In a robot's shoulder eight loose cables and air tubes, 3.5 to 5.5 mm across and 36 mm side by side, pass between a motor and a steel sleeve round it. The sleeve turns against the motor by 235°, at up to 320°/s. Your part keeps the lines still on the motor and away from the sleeve.

Measure back from the motor's mounting face. The sleeve's bore is 105 mm, from 37 to 75 mm. Screw heads on its end reach 76.7 mm, on a 117 mm circle. The motor is 80 mm square, with its corners turned to 93.6 mm, and its brake ends at 92 mm. A 57.6 mm encoder stands out behind that. The brake's back has two M3 threads on a 69 mm circle, 45° either side of the middle of one flat. The lines run along the opposite flat, and a cable tie must hold them behind the sleeve. Greasy, warm; 400 a year.

The only room for the lines is the segment between the motor's flat and the bore. I close it into a channel 51 mm wide and about 8 mm high in the middle, so all eight lie in one layer and touch nothing that turns.

The channel is part of a thin sleeve, 102.8 mm across at the lip, which leaves 1.1 mm to the bore. It runs from 35 to 79 mm and so covers the bore's far edge. A 120 mm lip shields the near edge and most of the screw heads, clearing them by 0.8 mm.

Behind the lip a cup fits over the brake with 0.3 mm of play at its mouth. Two M3 screws hold its floor, which is open for the encoder. The cup's flat carries on the channel's floor, and there the tie clamps the lines.

Such thin walls, 1.2 mm at the channel, suit moulded PA6, which is tough and stands grease. All hollows open along the axis with 0.6° of draft, so the mould needs no slides.

But PA6 swells by about 0.7% in ordinary air. From the screws to the channel's crown is 76 mm, so that side grows out by 0.5 mm, and the screw holes add 0.2 mm of play: with a gap of 0.6 mm, the guide could rub in the bore. Warmth can add another 0.3 mm. That makes 1.0 mm in all, which is why the sleeve stays 1.1 mm from the bore. This costs the channel 0.5 mm of height, and the lines still fit, with the thin ones outermost.

CAD program (CadQuery, mm):

```python
"""J2 cable guide. A sleeve that is screwed to the J2 motor and turns with it inside the stub. The harness lies in its closed channel and touches nothing that moves against it.
A lip covers the stub's edge and screws; behind it a tie round the cup clamps the lines on the channel's floor.
J2 is the shoulder joint, and the stub is the steel sleeve round its motor. The motor's mounting face is z = 0, and back is toward -z; the lines run along the flat on +y."""

import math
import cadquery as cq

CLEAR = {3: 3.4, 4: 4.5, 5: 5.5, 6: 6.6, 8: 9, 12: 13.5}


def polar(d, angles):
    return [(d / 2 * math.cos(math.radians(a)), d / 2 * math.sin(math.radians(a))) for a in angles]


MOTOR_FRAME, MOTOR_LENGTH = 80, 110
GUIDE_SCREWS = polar(69, (225, 315))
ENCODER_LENGTH = 18
STUB_BORE = 105

GUIDE_D, GUIDE_LIP, GUIDE_WALL, GUIDE_PLATE, GUIDE_PLAY, GUIDE_DRAFT = STUB_BORE - 2.2, 120, 1.2, 1.5, 0.3, 0.6  # 1.1 to the bore, since PA6 swells
GUIDE_NOSE, GUIDE_MOUTH, BRAKE_BACK = -35, -79, ENCODER_LENGTH - MOTOR_LENGTH  # z as on the J2 motor
GUIDE_ROOT = GUIDE_MOUTH + GUIDE_PLATE
CHANNEL_HALF = 25.5
CHANNEL_FLOOR = MOTOR_FRAME / 2 + GUIDE_PLAY + GUIDE_WALL
SLOPE = math.tan(math.radians(GUIDE_DRAFT))


def round_brake(z, gap):
    """The outline of the motor's brake at z: a disc with four flats."""
    r, flat = 0.585 * MOTOR_FRAME + gap, MOTOR_FRAME / 2 + gap
    c, m = math.sqrt(r**2 - flat**2), r / math.sqrt(2)
    return (
        cq.Workplane("XY", origin=(0, 0, z))
        .moveTo(flat, -c).lineTo(flat, c)
        .threePointArc((m, m), (c, flat)).lineTo(-c, flat)
        .threePointArc((-m, m), (-flat, c)).lineTo(-flat, -c)
        .threePointArc((-m, -m), (-c, -flat)).lineTo(c, -flat)
        .threePointArc((m, -m), (flat, -c))
        .close()
        .val()
    )


def room_outline(z, inset):
    """The inside of the sleeve at z: a disc with a flat below the channel."""
    r, flat = GUIDE_D / 2 - GUIDE_WALL - inset, CHANNEL_FLOOR - GUIDE_WALL + 0.5 - inset
    c = math.sqrt(r**2 - flat**2)
    return (
        cq.Workplane("XY", origin=(0, 0, z))
        .moveTo(-c, flat)
        .threePointArc((0, -r), (c, flat))
        .close()
        .val()
    )


def lofted(first, last):
    return cq.Workplane(obj=cq.Solid.makeLoft([first, last], True))


def brake_cup(z0, z1, gap):
    """A drafted body round the brake, from z0 back to z1."""
    return lofted(round_brake(z0, gap), round_brake(z1, gap - (z0 - z1) * SLOPE))


lip, length, back = GUIDE_LIP / 2, GUIDE_NOSE - GUIDE_ROOT, BRAKE_BACK - GUIDE_PLATE

# the lip and the sleeve
guide = (
    cq.Workplane("XZ")
    .polyline([
        (0, GUIDE_NOSE),
        (GUIDE_D / 2 - length * SLOPE, GUIDE_NOSE),
        (GUIDE_D / 2, GUIDE_ROOT),
        (lip, GUIDE_ROOT),
        (lip, GUIDE_MOUTH + 0.7),
        (lip - 0.7, GUIDE_MOUTH),
        (0, GUIDE_MOUTH),
    ])
    .close()
    .revolve(360, (0, 0, 0), (0, 1, 0))
)
guide = guide.union(brake_cup(GUIDE_MOUTH, back, GUIDE_PLAY + GUIDE_WALL))

room = lofted(room_outline(GUIDE_NOSE, 0), room_outline(GUIDE_ROOT, length * SLOPE))

# the channel for the harness, open at both ends
channel_r = GUIDE_D / 2 - GUIDE_WALL
channel_side = math.sqrt(channel_r**2 - CHANNEL_HALF**2)
channel = (
    cq.Workplane("XY", origin=(0, 0, GUIDE_MOUTH))
    .moveTo(-CHANNEL_HALF, CHANNEL_FLOOR)
    .lineTo(CHANNEL_HALF, CHANNEL_FLOOR)
    .lineTo(CHANNEL_HALF, channel_side)
    .threePointArc((0, channel_r), (-CHANNEL_HALF, channel_side))
    .close()
    .extrude(GUIDE_NOSE - GUIDE_MOUTH + 1, taper=GUIDE_DRAFT)
)

# the pocket for the motor's brake
pocket = brake_cup(GUIDE_ROOT, BRAKE_BACK, GUIDE_PLAY)
guide = guide.cut(room).cut(pocket).cut(channel)

holes = (
    cq.Workplane("XY", origin=(0, 0, back))
    .circle((0.72 * MOTOR_FRAME + 1) / 2)
    .pushPoints(GUIDE_SCREWS)
    .circle(CLEAR[3] / 2)
    .extrude(GUIDE_PLATE)
)
result = guide.cut(holes)
```
